Background: the screen housing on a serving robot is open at the back and underneath, so that its cable and mounting screws can be reached. This part closes both openings.

Datum: y = 0 in the middle of the housing's depth, rear positive; z = 0 at its finished underside.

- Lower lip of the housing: from y = -75 to -30, its lower face at z = 0.9, with M4 nuts at x = ±150, y = -39.
- Rear lip: from z = 89 to 111, its outer face at y = 74.1, with M4 nuts at x = ±150, z = 98.
- The outside should end at y = 75, flush with the neighbouring uprights, and at z = 0.
- Clear width between the uprights: 422 mm.
- Must come off with a hex key while the housing stays in place.
- Steam from food on the top tray, and a damp cloth.
- 300 a year.

Back and underside meet at a right angle, so one sheet with one bend covers both and leaves no joint at the lower rear edge. The lips are set in by 0.9 mm, which fixes the gauge: 0.91 mm aluminium brings the outside flush with the uprights. It carries no load, and the bend stiffens it across its 421 mm.

The underside runs forward to y = -50 and laps the lower lip by 20 mm. The back rises to z = 108 and laps the rear lip by 19 mm, stopping 3 mm short of the top so that the housing's rounded upper edge stays free. With these laps, steam has no straight way in at the front edge or the top edge. The sides have no lap: the lid needs about 0.5 mm of room beside each upright, and a little steam can creep in there.

Four 5.2 mm holes for M4 screws let a folded lid find nuts in a folded housing. Two screws go in from behind and two from below, so the lid comes off without touching the housing. It is laser cut, folded and powder coated.

CAD program (build123d, mm):

```python
"""Head cover."""

from build123d import *

THIN_T = 0.91
BEND_R = 1.6
COARSE = {4: 5.2, 5: 6, 6: 7}  # where folded or welded pieces must find each other
HEIGHT = 1200
CHANNEL_W = 150
HEAD_Z = 1089
HEAD_W = 421
HEAD_REAR_LIP, HEAD_LOWER_LIP, HEAD_LIP_SCREW_X = 22, 45, 150
HEAD_H = HEIGHT - HEAD_Z
REAR_SCREW_Z, LOWER_SCREW_Y = HEAD_H - HEAD_REAR_LIP + 9, HEAD_LOWER_LIP - CHANNEL_W / 2 - 9
Y = Vector(0, 1, 0)
Z = Vector(0, 0, 1)
BOTH = (-1, 1)


def facing(point, way):
    return Location(Plane(point, z_dir=way))


def folded(plane, path, t, r):
    """The section of a bent sheet: one face follows the path, and the metal lies to its left. r is the inside radius."""
    points = [Vector(p) for p in path]
    lefts = [Z.cross(b - a).normalized() for a, b in zip(points, points[1:])]
    with BuildSketch(plane) as section:
        with BuildLine():
            for depth in (0, t):
                end = points[0] + lefts[0] * depth
                for corner, a, b in zip(points[1:], lefts, lefts[1:]):
                    inward = r + t if a.cross(b).Z > 0 else -r
                    centre = corner + (a + b) * (inward / (1 + a.dot(b)))
                    bend = [centre + way * (depth - inward) for way in (a, (a + b).normalized(), b)]
                    Line(end, bend[0])
                    ThreePointArc(*bend)
                    end = bend[2]
                Line(end, points[-1] + lefts[-1] * depth)
            for k in (0, -1):
                Line(points[k], points[k] + lefts[k] * t)
        make_face()
    return section.sketch


rear = CHANNEL_W / 2
with BuildPart() as cover:
    path = [(HEAD_LOWER_LIP - rear - 20, 0), (rear, 0), (rear, HEAD_H - 3)]
    extrude(folded(Plane.YZ, path, THIN_T, BEND_R), HEAD_W / 2, both=True)
    for s in BOTH:
        with Locations(facing((s * HEAD_LIP_SCREW_X, rear, REAR_SCREW_Z), Y), (s * HEAD_LIP_SCREW_X, LOWER_SCREW_Y, 0)):
            Hole(COARSE[4] / 2, THIN_T)

result = cover.part
```
